A trailer mover's coupling has to be set by hand at four heights over an 80 mm range, and this piece is the part that moves. It slides on a 40 mm round post. With zero at its own lower end in the lowest setting, the post's 48.3 mm collar supports it at 0, the post ends at 183 mm, an M10 cross bolt sits in the post at 171 mm, and the underside of a 5 mm coupling plate must be at 184 mm. The trailer presses down with 2,950 N and pulls sideways with 2,300 N at the plate's top, in any setting. Rattle on the post should be adjustable. Outdoor use, rough handling, 1,200 a year.

Standard S355 tube, 48.3 × 3.6 mm, slides over the post with 1.1 mm of play and matches the collar outside. It is sawn to 184 mm, drilled, and takes a weld at its top.

Four 10.5 mm holes through both walls, at 171, 144.3, 117.7 and 91 mm, give steps of 26.7 mm. Fully raised, 103 mm of tube still overlaps the post. The pull then makes 2,300 N × 98 mm = 225 N·m at the bolt hole, and the weakened section there sees about 61 MPa. The bolt presses on the walls with 2,950 N / (2 × 3.6 × 10 mm) = 41 MPa.

To take up the play, two rings of three M8 threads, 120 degrees apart, enter 9 and 75 mm above the lower end. One ring alone steadies only the lower end: at the post's end 0.55 mm stays free on each side, and the raised plate still rocks 0.55 mm × 180 / 94 = 1.05 mm either way, however the screws are set. The upper ring stays on the post in every setting and clear of the lowest bolt hole.

The pull puts 2,300 N × 180 / 66 = 6.3 kN on the upper ring and 2,300 N × 114 / 66 = 4.0 kN on the lower, and about 60 MPa on the section through the upper threads. When it comes 30 degrees off a screw, that screw takes 1.15 times its ring's load: 7.2 kN above, 4.6 kN below. It does so on less than three turns of thread in a 3.6 mm wall that bends round it, so this tube needs a test at those forces.

The designer of the tower's assembly is asked for six M8 × 10 set screws with flat points and thin locknuts. About 6 mm of each screw stands outside the tube, enough for the 4 mm nut.

The part in OpenSCAD (millimetres):

```openscad
// Tower tube.

$fn = 96;
eps = 0.01;

CLEAR_10 = 10.5;  // clearance hole, M10
COLLAR_Z = 219;
COLLAR_H = 12;
TUBE_D = 48.3;
TUBE_WALL = 3.6;
TUBE_Z = COLLAR_Z + COLLAR_H;
COUPLING_Z = 420;
BOLT_Z = 402;
HEIGHT_HOLES = 4;
LIFT = 80;
HEIGHT_STEP = LIFT / (HEIGHT_HOLES - 1);
PLAY_SCREW_ZS = [240, 306];  // two rings, so that the tube can't rock on the post
PLAY_ANGLES = [60, 180, 300];
TONGUE_T = 5;
TUBE_L = COUPLING_Z - TONGUE_T - TUBE_Z;

HEIGHT_ZS = [for (k = [0 : HEIGHT_HOLES - 1]) BOLT_Z - k * HEIGHT_STEP];

module tube(d, bore, length) {
    difference() {
        cylinder(d = d, h = length);
        translate([0, 0, -eps])
            cylinder(d = bore, h = length + 2 * eps);
    }
}

module height_holes() {
    for (z = HEIGHT_ZS)
        translate([0, 0, z - TUBE_Z])
            rotate([90, 0, 0])
                cylinder(d = CLEAR_10, h = TUBE_D + 2, center = true);
}

module play_screw_holes() {
    for (z = PLAY_SCREW_ZS, a = PLAY_ANGLES)
        rotate([0, 0, a])
            translate([TUBE_D / 2 - TUBE_WALL - 1, 0, z - TUBE_Z])
                rotate([0, 90, 0])
                    cylinder(r = 4, h = TUBE_WALL + 1 + eps);  // M8
}

difference() {
    tube(TUBE_D, TUBE_D - 2 * TUBE_WALL, TUBE_L);
    height_holes();
    play_screw_holes();
}
```
